- Closes the left and right ends of a rack power unit and carries its ears. Two per unit, 8,000 a year.
- Datum: x inward from the plate's outer face, y from mid-depth, z from the unit's underside.
- Front and rear walls: inner faces at y ±100.6; M3 screws come through them at x 6.5, z 6.5 and 36.4.
- Floor top z 1. Lips of the walls, underside z 40.9, reach in to 73.6 from mid-depth in front and 88.6 at the rear.
- Cover: underside z 41.9, M3 screw at x 6.5, y 0.
- Ear, at the front end: four M3 screws 79.6 and 90.6 from mid-depth, z 11.5 and 31.5. It holds up 35 N and takes 5 N·m of tilt.
- Left side, front wall: M5 earth screw at x 10.7, z 26.
- Right side, rear wall: a gland's locknut, 32 across flats, 6 thick, axis x 34.5, z 21.5, must not turn.

The two sides differ only in the earth screw and the locknut, and these lie at opposite ends. One plate, turned round, can serve both if the ear's holes are repeated at each end. That gives 8,000 like pieces, enough for a progressive die. The material is 1.5 mm DC01 steel, powder-coated.

Tabs fold in behind both walls with 0.25 mm of play each. The wide one reaches x 17.4. On the left it takes the M5 earth thread. On the right its edge stands 17.1 mm from the nut's axis: the flats, at 16, clear it, and the corners, at 18.5, strike it.

A top lip carries the cover. It stops 30 mm short of each end of the case, clear of the walls' lips, with relief cuts beside its bend. M3 threads run through collars, 2.8 mm deep in all.

The part in CadQuery (millimetres):

```python
"""Side plate. Outer face at x = 0; the wide tab takes the front earth screw, or keeps the gland's locknut from turning."""

import cadquery as cq

DEPTH = 203.2
HEIGHT = 42.9
BODY = 444
HALF, MID = BODY / 2, HEIGHT / 2
SHEET = 1
SIDE_T = 1.5
BEND_R = 1
CORNER_X, CORNER_Z = 215.5, (6.5, HEIGHT - 6.5)
SIDE_SCREW = (CORNER_X, DEPTH / 2)
SIDE_TABS, SIDE_LIP, SIDE_LIP_FROM, RELIEF = (17.4, 11), 12, 30, 1.5
SIDE_Z, SIDE_PLAY, SIDE_COLLAR = (1.6, 40.4), 0.25, 1.3  # room for the coat and the bends' scatter
EAR_SCREWS = [(y, MID + z) for y in (11, 22) for z in (-10, 10)]
EARTH_SCREW, EARTH_COLLAR = (-211.3, 26), 1.2


def collared(body, plane, origin, places, d, collar):
    """Screw holes with collars, from the middle of the sheet."""
    length = SIDE_T / 2 + collar
    collars = cq.Workplane(plane, origin=origin).pushPoints(places).circle((d + SIDE_T) / 2).extrude(length)
    holes = cq.Workplane(plane, origin=origin).pushPoints(places).circle(d / 2).extrude(length, both=True)
    return body.union(collars).cut(holes)


SIDE_END, SIDE_TOP = DEPTH / 2 - SHEET - SIDE_PLAY - SIDE_T / 2, HEIGHT - SHEET - SIDE_T / 2
SIDE_LIP_HALF, RELIEF_Z = DEPTH / 2 - SIDE_LIP_FROM, SIDE_TOP - 3.3
SIDE_HOLES = [(s * (DEPTH / 2 - y), z) for s in (-1, 1) for y, z in EAR_SCREWS]  # the ears fit either end

outer, inner = SIDE_END + SIDE_T / 2, SIDE_END - SIDE_T / 2
side = (
    cq.Workplane("XY", origin=(0, 0, SIDE_Z[0]))
    .polyline([
        (SIDE_TABS[0], -outer), (0, -outer), (0, outer), (SIDE_TABS[1], outer),
        (SIDE_TABS[1], inner), (SIDE_T, inner), (SIDE_T, -inner), (SIDE_TABS[0], -inner),
    ])
    .close()
    .extrude(SIDE_Z[1] - SIDE_Z[0])
    .edges("|Z").edges(">>X[1]").fillet(BEND_R)
    .edges("|Z").edges("<X").fillet(BEND_R + SIDE_T)
)

relief = cq.Workplane("XY", origin=(0, 0, RELIEF_Z)).box(
    SIDE_T, 2 * (SIDE_LIP_HALF + RELIEF), HEIGHT - RELIEF_Z, centered=(False, True, False)
)

top, under = SIDE_TOP + SIDE_T / 2, SIDE_TOP - SIDE_T / 2
lip = (
    cq.Workplane("XZ")
    .polyline([(0, MID), (0, top), (SIDE_LIP, top), (SIDE_LIP, under), (SIDE_T, under), (SIDE_T, MID)])
    .close()
    .extrude(SIDE_LIP_HALF, both=True)
    .edges("|Y").edges(">>X[1]").edges(">Z").fillet(BEND_R)
    .edges("|Y").edges("<X").edges(">Z").fillet(BEND_R + SIDE_T)
)
side = side.cut(relief).union(lip)

x = HALF - CORNER_X
side = collared(side, "ZX", (0, -SIDE_END, 0), [(EARTH_SCREW[1], HALF + EARTH_SCREW[0])], 5, EARTH_COLLAR)
side = collared(side, "ZX", (0, -SIDE_END, 0), [(z, x) for z in CORNER_Z], 3, SIDE_COLLAR)
side = collared(side, "XZ", (0, SIDE_END, 0), [(x, z) for z in CORNER_Z], 3, SIDE_COLLAR)
side = collared(side, "YZ", (SIDE_T / 2, 0, 0), SIDE_HOLES, 3, SIDE_COLLAR)
side = collared(side, "YX", (0, 0, SIDE_TOP), [(0, HALF - SIDE_SCREW[0])], 3, SIDE_COLLAR)

result = side
```
